The visible wall plate of a premium lamp must look crisp, square-cornered and mirror bright, with no screw heads on its face. Take the centre of the face as datum, with the wall 16 mm behind. Two M10 posts pass through 18.9 mm above and below centre, backed by a 2.5 mm steel plate that takes their bending. On top, two 3 mm pins stand up 40 mm each side of centre, 8.3 mm from the wall, from a flange 54.8 mm up that needs 1 mm of clearance; together they hold back about 210 N. Underneath, at the same depth, a bar lies 55.8 mm below centre. An M10 cord fitting screws into its middle, and two M4 screws with 7 mm heads sink into its 8 mm counterbores, 40 mm each side. The plate must hide a 102 mm outlet box and stay under 130 mm across. Yearly need: 4,000.

Square corners rule out a drawn pan, which would need a radius and press tools for only 4,000 a year. The plate is laser cut from 1.2 mm C260 brass, which folds well at a 1 mm inside radius, and its four rims are bent up. The corners are soldered, dressed flush, polished and chromed. The side rims cover the ends of the top and bottom ones, so no seam shows from the side.

Flange and bar put the rims' inner faces 55.8 mm from centre, which makes the plate 114 mm square. The rims stop 0.3 mm short of the wall, so an uneven wall does not hold the lamp off its mount.

The thin sheet is enough because the steel behind takes the posts' bending. At the top, 105 N per pin on 3 × 1.2 mm of rim is 29 MPa. The rim holes are drilled after folding, so that the bends' scatter does not move them: 3.3 mm for the pins, 8 mm for the screw heads and 10.4 mm for the cord fitting.

The model, in FreeCAD:

```python
"""Backplate, from the centre of its face. z runs into the wall and y down, so the top rim is at -y."""

import math

import FreeCAD as App
import Part
from FreeCAD import Vector

NIPPLE_HOLE = 10.4
PLATE, PLATE_DEPTH = 114, 16
PLATE_T, PLATE_R = 1.2, 1  # inside bend radius; the blank's corner reliefs are left out
SEAM = 0.15  # the corners are soldered and dressed before plating; the filler is left out
RIM_CLEAR, RIM_HOLES, RIM_HOLE_X = 0.3, 8.3, 40  # the first two from the wall
HOOK_HOLE = 3.3
COUNTERBORE_D = 8
KNUCKLE_H = 20
HUB_H = 17
SWIVEL_GAP = 0.4
KNUCKLE_Z = HUB_H / 2 + SWIVEL_GAP
POST_Z = KNUCKLE_Z + KNUCKLE_H / 2

corner = PLATE_T + PLATE_R
face, rim = PLATE - 2 * corner, PLATE_DEPTH - RIM_CLEAR - corner


def mirrored(*half):
    """An outline from its right half."""
    return [*half, *[(-x, y) for x, y in reversed(half)]]


def folded(outline):
    """The bend and the upright rim on the +y side."""
    sections = []
    for share in (0, 0.25, 0.5, 0.75, 1):
        angle = math.radians(90 * share)
        x = face / 2 + share * (outline[0][0] - face / 2)
        (y0, z0), (y1, z1) = [
            (face / 2 + radius * math.sin(angle), corner - radius * math.cos(angle))
            for radius in (corner, PLATE_R)
        ]
        points = [Vector(-x, y0, z0), Vector(x, y0, z0), Vector(x, y1, z1), Vector(-x, y1, z1)]
        sections.append(Part.makePolygon(points + points[:1]))
    bend = Part.makeLoft(sections, True)
    points = [Vector(x, PLATE / 2, corner + z) for x, z in outline]
    wall = Part.Face(Part.makePolygon(points + points[:1])).extrude(Vector(0, -PLATE_T, 0))
    return bend.fuse(wall)


between = PLATE / 2 - PLATE_T - SEAM
side = mirrored((PLATE / 2, 0), (PLATE / 2, rim))  # the side rims cover the ends of the other two
end = mirrored((face / 2, 0), (between, PLATE_T), (between, rim))

part = Part.makeBox(face, face, PLATE_T, Vector(-face / 2, -face / 2, 0))
for turn, outline in ((90, side), (-90, side), (0, end), (180, end)):
    part = part.fuse(folded(outline).rotated(Vector(0, 0, 0), Vector(0, 0, 1), turn))

for y in (-POST_Z, POST_Z):
    part = part.cut(Part.makeCylinder(NIPPLE_HOLE / 2, PLATE_T, Vector(0, y, 0)))

for side_y, d in ((1, COUNTERBORE_D), (-1, HOOK_HOLE)):
    for x in (-RIM_HOLE_X, RIM_HOLE_X):
        rim_hole = Part.makeCylinder(
            d / 2,
            2 * PLATE_T,
            Vector(x, side_y * PLATE / 2, PLATE_DEPTH - RIM_HOLES),
            Vector(0, -side_y, 0),
        )
        part = part.cut(rim_hole)

rim_nipple_hole = Part.makeCylinder(
    NIPPLE_HOLE / 2,
    2 * PLATE_T,
    Vector(0, PLATE / 2, PLATE_DEPTH - RIM_HOLES),
    Vector(0, -1, 0),
)
result = part.cut(rim_nipple_hole)
Part.show(result)
```
